A closed circuit breaker is held by one latch. When a small half shaft turns, the latch must let go, even after years without moving. Positions are from the latch's pivot; angles anticlockwise from the right, seen from the front.

- Pivot: a 27.94 mm shaft collar, between cams 11 mm apart.
- Load: links on a 9.97 mm pin at 64 mm, −45°, pull 0.78 kN with a lever of 56 mm, anticlockwise.
- Half shaft: 16 mm, axis at 66.5 mm, 150°, cut half away. It blocks the latch with about 1.5 mm of overlap. Once turned, it lets the latch swing 41°, and must stay turned until the latch is back.
- Return spring: a loop of 1.2 mm wire round a 3 mm pin at 30 mm, 265°, in mid-thickness.
- Damp air, −40 to 40 °C, 10,000 operations.
- 1,200 a year.

The latch has to hold hard and let go easily. The links load the half shaft with 0.78 kN × 56 / 66.5 = 660 N. I lay the tail's resting face parallel to the line between the two axes and 8 mm beside it, so that it just touches the half shaft's round. The force then points at the half shaft's axis, and resists the trip only by friction.

That friction must not grow. The latch is of 42CrMo4, hardened at the tail and ground on the resting face, and nickel plated, as rust there could hinder a trip.

The tail's rim has 67 mm radius and runs on for 44°. This is more than the 41° swing, so the rim holds the half shaft aside until the latch is home.

A thickness of 10 mm leaves 1 mm of play between the cams. The return spring's loop lies in a 2 mm saw cut, so it pulls in the middle and doesn't tilt the latch. The outline is laser-cut from plate; two 8 mm holes then hold it while bore, rim and cut are milled.

CAD program (CadQuery, mm):

```python
"""Trip latch. Carries the guide links' anchor. Its tail rests on the half shaft; let go, it swings and the breaker opens.
The tail's rim holds the half shaft aside until the latch is back."""

import math
import cadquery as cq


def polar(radius, angle, about=(0, 0)):
    return (about[0] + radius * math.cos(math.radians(angle)), about[1] + radius * math.sin(math.radians(angle)))


def heading(a, b):
    return math.degrees(math.atan2(b[1] - a[1], b[0] - a[0]))


def swung(point, angle, origin=(0, 0)):
    """A point of a piece that is turned by angle and has its origin at origin."""
    return polar(math.hypot(*point), heading((0, 0), point) + angle, origin)


PIN_D = 10
EYE_R = 11
LINK_T = 10
CAM_COLLAR_D = 28
CAM_HOLE_D = 8
ANCHOR_ARM, ANCHOR_ANGLE = 64, -45
TAIL_R = 67
HALF_SHAFT_ANGLE = 150
HALF_SHAFT_D = 16
TAIL_SECTOR, LATCH_HOLES = 50, [polar(40, 120), polar(38, ANCHOR_ANGLE)]  # the latch is milled on these holes
RESET_EAR, RESET_FORK_ANGLE, EAR_R, HOOK_HOLE_D = polar(30, 265), 255, 4, 3
FORK_W, FORK_DEPTH, FORK_SAW_D = 2, 5.5, 40  # the saw cut's width, its depth beyond the pin's axis, and the saw's diameter


def hull(a, ra, b, rb):
    """A plate with the outline that a band takes round two discs (centre, radius)."""
    along = heading(a, b)
    lean = math.degrees(math.acos((ra - rb) / math.dist(a, b)))
    return (
        cq.Workplane("XY")
        .moveTo(*polar(ra, along - lean, a))
        .lineTo(*polar(rb, along - lean, b))
        .threePointArc(polar(rb, along, b), polar(rb, along + lean, b))
        .lineTo(*polar(ra, along + lean, a))
        .threePointArc(polar(ra, along + 180, a), polar(ra, along - lean, a))
        .close()
        .extrude(LINK_T)
    )


def fork(pin, angle, thickness):
    """The saw cut in the middle of a latch, open toward angle, in which its spring's loop lies round a pin."""
    return (
        cq.Workplane("XY", origin=(0, 0, thickness / 2))
        .pushPoints([polar(FORK_SAW_D / 2 - FORK_DEPTH, angle, pin)])
        .circle(FORK_SAW_D / 2)
        .extrude(FORK_W / 2, both=True)
    )


face, hub = -HALF_SHAFT_D / 2, ((0, 0), 21)
tail = [(0, face), polar(2 * TAIL_R, -TAIL_SECTOR, (0, face)), (2 * TAIL_R, face)]

# Where the outline turns into the metal: two corners at the tail, two at the reset ear
inner_corners = [
    swung((52.8, face), HALF_SHAFT_ANGLE),
    swung((10.6, -20.6), HALF_SHAFT_ANGLE),
    (2.0, -27.4),
    (-7.0, -20.8),
]

latch = (
    cq.Workplane("XY")
    .polyline([swung(corner, HALF_SHAFT_ANGLE) for corner in tail])
    .close()
    .extrude(LINK_T)
    .intersect(cq.Workplane("XY").circle(TAIL_R).extrude(LINK_T))
    .edges("|Z")
    .edges(">Y")
    .fillet(4)
    .union(hull(*hub, swung((TAIL_R - 14, face - 6), HALF_SHAFT_ANGLE), 5))
    .union(hull(*hub, polar(ANCHOR_ARM, ANCHOR_ANGLE), EYE_R))
    .union(hull((0, 0), 2 * EAR_R, RESET_EAR, EAR_R))
    .edges("|Z")
    .filter(lambda e: any(math.dist((e.Center().x, e.Center().y), corner) < 1 for corner in inner_corners))
    .fillet(2)
)

latch = (
    latch.copyWorkplane(cq.Workplane("XY", origin=(0, 0, LINK_T)))
    .pushPoints([(0, 0)])
    .hole(CAM_COLLAR_D)
    .pushPoints(LATCH_HOLES)
    .hole(CAM_HOLE_D)
    .pushPoints([polar(ANCHOR_ARM, ANCHOR_ANGLE)])
    .hole(PIN_D)
    .pushPoints([RESET_EAR])
    .hole(HOOK_HOLE_D)
    .cut(fork(RESET_EAR, RESET_FORK_ANGLE, LINK_T))
)

result = latch
```
